A talking robot head stands on this plate, which closes its shoulder shell from below. Datum: the neck's axis; x forward, y left, in mm.

- Follow the shell's foot: a superellipse (exponent 2.4), x −94 to 102, y ±222.
- Neck housing: Ø32 spigot, 2 long; four M4 on a 45 circle, at 45°.
- Shell: 3.5 screws at (88, ±86), (4, ±213).
- M6 clinch standoffs: Ø8.7 holes on a centred 100 square.
- M3 screws from below into board spacers: 72 × 62 about (−11, 145); 32 × 56 about (−46, −120).
- M3 screws from above: (−73, ±20), (−8, −82.5), (41.5, −32), (−7.5, 76), and a 42 square about (4, −135), where a 50 loudspeaker faces down.
- Glued feet at x −62 and 66, y ±125.
- Parts above weigh 2.6 kg; low weight helps. Plate: 2 kg at most.
- Indoors; 6 a year; carried by hand.

The plate is a foot, a mounting board and ballast at once. Steel serves all three: 72,700 mm² × 3 mm × 7.85 g/cm³ gives 1.7 kg before the holes, under the 2 kg limit and at the lowest point. Aluminium would weigh about a third of that.

At 3 mm the steel holds M3 threads six turns deep, so parts fitted from above need no nuts. Board spacers, housing and shell are screwed from below through clearance holes of 3.4, 4.5 and 4 mm.

Everything lies in one plane, so a laser cuts the outline and openings without tooling; the small threads are drilled and tapped afterwards. The neck's spigot drops into a 32.2 mm hole, which centres it.

Five slots, 4 mm wide and 24 to 42 mm long, let the loudspeaker's sound out below, where the feet keep the plate off the table. Both outer rims are chamfered by 0.4 mm for the hands that carry it.

The model, in CadQuery:

```python
"""Base plate."""

import math
import cadquery as cq

CHIN = 181
SIDES = {1: "left", -1: "right"}
FOOT_H = 6
BASE_T = 3
BASE_TOP = FOOT_H + BASE_T - CHIN
BASE_EDGE = 0.4  # the chamfer round both faces of the base plate
BUST = [(BASE_TOP, -94, 102, 222, 2.4), (-138, -93, 101, 221, 2.4), (-112, -89, 95, 217, 2.3), (-92, -82, 85, 203, 2.15), (-77, -75, 76, 172, 2),
        (-64, -68, 68, 122, 2), (-54, -62, 62, 86, 2), (-43, -55, 53, 61, 2), (-31, -48, 44, 48, 2), (-19, -42, 35, 38, 2), (-8, -36, 24, 27, 2)]
BUST_SCREWS = [(x, side * y) for x, y in ((88, 86), (4, 213)) for side in SIDES]
CLIP_TAB = 8.5
CABLE_CLIPS = {"trunk": (-8, -74, -90), "pair": (33, -32, 0), "neck leads": (-16, 76, 0)}  # on the base plate: x, y, and the way the tab points
BENCH_SQUARE, STANDOFF = 100, (8.7, 6, 8)  # four self-clinching M6 standoffs, 1 short of the feet, on which it is bolted to a torso or bench from below
PANEL_X = -85
PANEL_SCREWS = [(PANEL_X + 12, side * 20) for side in SIDES]
SPEAKER_AT = (4, -135)
SPEAKER_PITCH = 42
POWER_AT = (-11, 145)
POWER_HOLES = (72, 62)
INTERFACE_AT = (-46, -120)
INTERFACE_HOLES = (32, 56)
BEARING_D = 32
HOUSING_PCD = 45


def closed_ring(ring):
    """A smooth outline through a ring of points, in two halves."""
    half, edges = len(ring) // 2, []
    for start in (0, half):
        ways = [(ring[k + 1] - ring[k - 1]) * 0.5 for k in (start, half - start)]
        edges.append(cq.Edge.makeSpline((ring * 2)[start:start + half + 1], tangents=ways, parameters=list(range(half + 1)), scale=False))
    return cq.Wire.assembleEdges(edges)


def polar(radius, angle):
    return radius * math.cos(math.radians(angle)), radius * math.sin(math.radians(angle))


def corners(width, height, x=0, y=0):
    return [(x + a * width / 2, y + b * height / 2) for a in SIDES for b in SIDES]


HOUSING_SCREWS = [polar(HOUSING_PCD / 2, 45 + 90 * k) for k in range(4)]
CLIP_SCREWS = [(x + dx, y + dy) for x, y, turn in CABLE_CLIPS.values() for dx, dy in [polar(CLIP_TAB, turn)]]
BASE_TAPS = PANEL_SCREWS + CLIP_SCREWS + corners(SPEAKER_PITCH, SPEAKER_PITCH, *SPEAKER_AT)
BOARD_SPACERS = corners(*POWER_HOLES, *POWER_AT) + corners(*INTERFACE_HOLES, *INTERFACE_AT)


def bust_section(z, back, front, half, n):
    r = lambda t: (abs(math.cos(t)) ** n + abs(math.sin(t)) ** n) ** (-1 / n)
    ring = [cq.Vector((back + front) / 2 + (front - back) / 2 * r(t) * math.cos(t), half * r(t) * math.sin(t), z) for t in (k * math.pi / 12 for k in range(24))]
    return closed_ring(ring)


plate = (
    cq.Workplane("XY")
    .add(bust_section(0, *BUST[0][1:]))
    .toPending()
    .extrude(BASE_T)
    .faces("|Z")
    .edges()
    .chamfer(BASE_EDGE)
)

plate = (
    plate.faces(">Z")
    .workplane(origin=(0, 0, BASE_T))
    .pushPoints([(0, 0)]).hole(BEARING_D + 0.2)
    .pushPoints(HOUSING_SCREWS).hole(4.5)
    .pushPoints(BUST_SCREWS).hole(4)
    .pushPoints(corners(BENCH_SQUARE, BENCH_SQUARE)).hole(STANDOFF[0])
    .pushPoints(BOARD_SPACERS).hole(3.4)
    .pushPoints(BASE_TAPS).hole(3)
)

for x, length in ((-16, 24), (-8, 38), (0, 42), (8, 38), (16, 24)):
    plate = plate.pushPoints([(SPEAKER_AT[0] + x, SPEAKER_AT[1])]).slot2D(length, 4, 90).cutThruAll()

result = plate
```
